- Connects the tube of a robot's upper arm to the elbow joint.
- Datum: the face of the joint's socket, on the common axis.
- Socket: bore 116.06, 18 deep, 138 outside. Countersunk holes for M6 lie 8.5 below the face, every 30° except at one place, where there is a keyway 6.05 wide.
- Tube: aluminium, 120.65 outside, 3.175 wall. It starts 7.2 from the face and is to stay replaceable only as a whole link. Four 8 mm holes through its wall, every 90°, lie 20 from the face; seen from the tube, one of them is 15° clockwise from the keyway.
- Cables do not pass at the centre only: keep at least 90 free inside.
- Bending 350 N m steady, 510 in a hard stop; twist 50 N m steady, up to 840 when the base joint stops hard with the upper arm upright.
- Length and twist of the link must be right without a fixture holding it while it sets.
- Painted arm, indoors, people nearby: no sharp edges. 300 a year.

Welding would soften and distort the drawn tube, so I bond it. The end is turned from thick-walled 6061 tube, which turns half of the blank into chips, where solid bar would lose nearly three quarters, and makes spigot and socket concentric.

The tube sits 35 mm deep in a bore of 120.85, leaving 0.1 mm of glue all round. At 510 N m the joint sees about 1.3 MPa of shear. Four 8 mm cross pins, driven in through collar and tube, fix length and twist while the glue cures, and back it up afterwards. For them the collar is 146 mm in diameter, 12.6 mm of wall; it then tapers down to the tube.

The spigot is 116 mm, 17 long, with a 96.8 bore. Its 9.6 mm wall holds eleven radial M6 threads. In a hard stop the most loaded screw carries 2 x 510 / (11 x 0.058) = 1.6 kN. The twist of 840 N m puts 840 / (11 x 0.058) = 1.3 kN on each screw; with the steady bending beside it, the worst one carries 1.7 kN and the glue 1.4 MPa. An M6 screw and a structural epoxy both bear several times that. A 6 mm pin in the twelfth place finds the keyway.

The part in CadQuery (millimetres):

```python
"""Upper tube end."""

import cadquery as cq

UPPER_TUBE = 120.65
GLUE_GAP = 0.2
SPIGOT, SPIGOT_L = 116, 17
RADIAL_M, RADIALS = 6, 12
CLOCK = 15
KEY_PIN = 6
LAP = 35
UPPER_END = 42
UPPER_COLLAR = 146
CROSS_PIN, CROSS_PIN_Z = 8, 20


def around(count, first=0):
    return [first + 360 * k / count for k in range(count)]


def radial_hole(d, z, angle):
    """A cutter from the axis out through the wall."""
    return (
        cq.Workplane("YZ", origin=(0, 0, z))
        .circle(d / 2)
        .extrude(UPPER_COLLAR / 2 + 1)
        .rotate((0, 0, 0), (0, 0, 1), angle)
    )


# The tube sits inside this end.
bore, floor = (UPPER_TUBE + GLUE_GAP) / 2, UPPER_END - LAP
inside = SPIGOT / 2 - 1.6 * RADIAL_M

part = (
    cq.Workplane("XZ")
    .polyline([
        (inside, -SPIGOT_L + 0.5),
        (inside + 0.5, -SPIGOT_L),
        (SPIGOT / 2 - 0.8, -SPIGOT_L),
        (SPIGOT / 2, -SPIGOT_L + 0.8),
        (SPIGOT / 2, 0),
        (UPPER_COLLAR / 2 - 0.5, 0),
        (UPPER_COLLAR / 2, 0.5),
        (UPPER_COLLAR / 2, 0.7 * UPPER_END),
        (bore + 2.5, UPPER_END),
        (bore + 0.5, UPPER_END),
        (bore, UPPER_END - 0.5),
        (bore, floor),
        (inside + 0.5, floor),
        (inside, floor - 0.5),
    ])
    .close()
    .revolve(360, (0, 0, 0), (0, 1, 0))
)

# The screws round the spigot; its key pin stands at 0, in the place of one.
for angle in around(RADIALS)[1:]:
    part = part.cut(radial_hole(RADIAL_M, -SPIGOT_L / 2, angle))

# Reamed, for a dowel that is pressed in.
part = part.cut(radial_hole(KEY_PIN - 0.02, -SPIGOT_L / 2, 0))

for angle in around(4, -CLOCK):
    part = part.cut(radial_hole(CROSS_PIN, CROSS_PIN_Z, angle))

result = part
```
